- Job: cut grass under a robotic mower. Three of these swing freely on a disc that turns at 3,500 rpm.
- Pivot: a screw shoulder 6 mm in diameter at radius 63.5 mm. It leaves a gap of 1.2 mm between its 10 mm head and the disc's seat.
- The cut must be at least 175 mm wide. The guard's wall stands at radius 95.5 mm.
- On hitting a stone or root the blade must swing back within the disc's 76 mm radius. Screw heads at the disc's centre reach radius 18.5 mm.
- The disc can turn either way, and both directions must cut.
- It should hold little energy if it meets a foot.
- Wet grass, sand and sap; the owner replaces it with a hand tool.
- 60,000 a year, besides spares.

The tip is set at radius 90 mm, for a 180 mm cut and 5.5 mm of room to the guard. That is 26.5 mm beyond the pivot. With 8.5 mm behind the pivot, the blade is 35 mm long. When it swings by about 17 degrees, a corner reaches radius 91.4 mm, play in the hole included, so the least room to the guard is about 4 mm, still enough. Swung back by 100 degrees, all of it lies within radius 75 mm, under the disc.

It is 18 mm wide and only 0.6 mm thick, about 2.5 g. At speed it holds about 0.9 J and pulls on the screw with 25 N. Beside the hole that is only about 4 MPa.

Stainless 420 can be hardened for the edge and resists wet grass. The blank is stamped flat, hardened, then ground at 20 degrees on both long edges, so either direction cuts. The edges lie at the lower face.

The 6.3 mm hole has 0.3 mm of play on the shoulder, and the blade fills half of the 1.2 mm gap, so it swings freely.

CAD program (build123d, mm):

```python
"""Blade. The origin is on the pivot's axis, not the disc's, at the blade's lower face; X points to the tip and Z up to the disc."""

from math import radians, tan
from build123d import *

DRAFT = 1
BLADE = (35, 18, 0.6)
BLADE_HEEL = 8.5
BLADE_HOLE = 6.3
BLADE_BEVEL = 20


def slope(angle):
    return tan(radians(angle))


def rounded(points, r):
    """A polygon with radius r, or a radius each, at its corners."""
    face = Face(Wire.make_polygon(points))
    for p, radius in zip(points, r if isinstance(r, (list, tuple)) else [r] * len(points)):
        if radius:
            face = face.fillet_2d(radius, [face.vertices().sort_by_distance(p)[0]])
    return face


def pad(x, y, z, r=0, draft=DRAFT, grow=0.0):
    """A rounded block that has its size at z[0] and narrows toward z[1]."""
    def rim(height, out):
        x0, x1, y0, y1 = min(x) - out, max(x) + out, min(y) - out, max(y) + out
        return rounded([(x0, y0, height), (x1, y0, height), (x1, y1, height), (x0, y1, height)], r and max(r + out, 0.3)).outer_wire()
    return Solid.make_loft([rim(z[0], grow), rim(z[1], grow - abs(z[1] - z[0]) * slope(draft))], ruled=True)


def boss(d, z0, z1, at=(0, 0), draft=DRAFT):
    """A round boss or core pin that has diameter d at z0 and narrows toward z1."""
    base, high = Plane((at[0], at[1], z0), x_dir=(1, 0, 0), z_dir=(0, 0, 1 if z1 > z0 else -1)), abs(z1 - z0)
    return Solid.make_cone(d / 2, d / 2 - high * slope(draft), high, base) if draft else Solid.make_cylinder(d / 2, high, base)


def hole(d, z0, z1, at=(0, 0)):
    return boss(d, z0, z1, at, 0)


def cut(*shapes):
    for shape in shapes:
        add(shape, mode=Mode.SUBTRACT)


length, width, t = BLADE
edge = width / 2 - t / slope(BLADE_BEVEL)
with BuildPart() as blade:
    with BuildSketch(Plane.YZ.offset(-BLADE_HEEL)):
        Polygon((-width / 2, 0), (width / 2, 0), (edge, t), (-edge, t), align=None)
    extrude(amount=length)
    add(pad((-BLADE_HEEL, length - BLADE_HEEL), (-width / 2, width / 2), (-1, 1), 1, 0), mode=Mode.INTERSECT)
    cut(hole(BLADE_HOLE, -1, 1))

result = blade.part
```
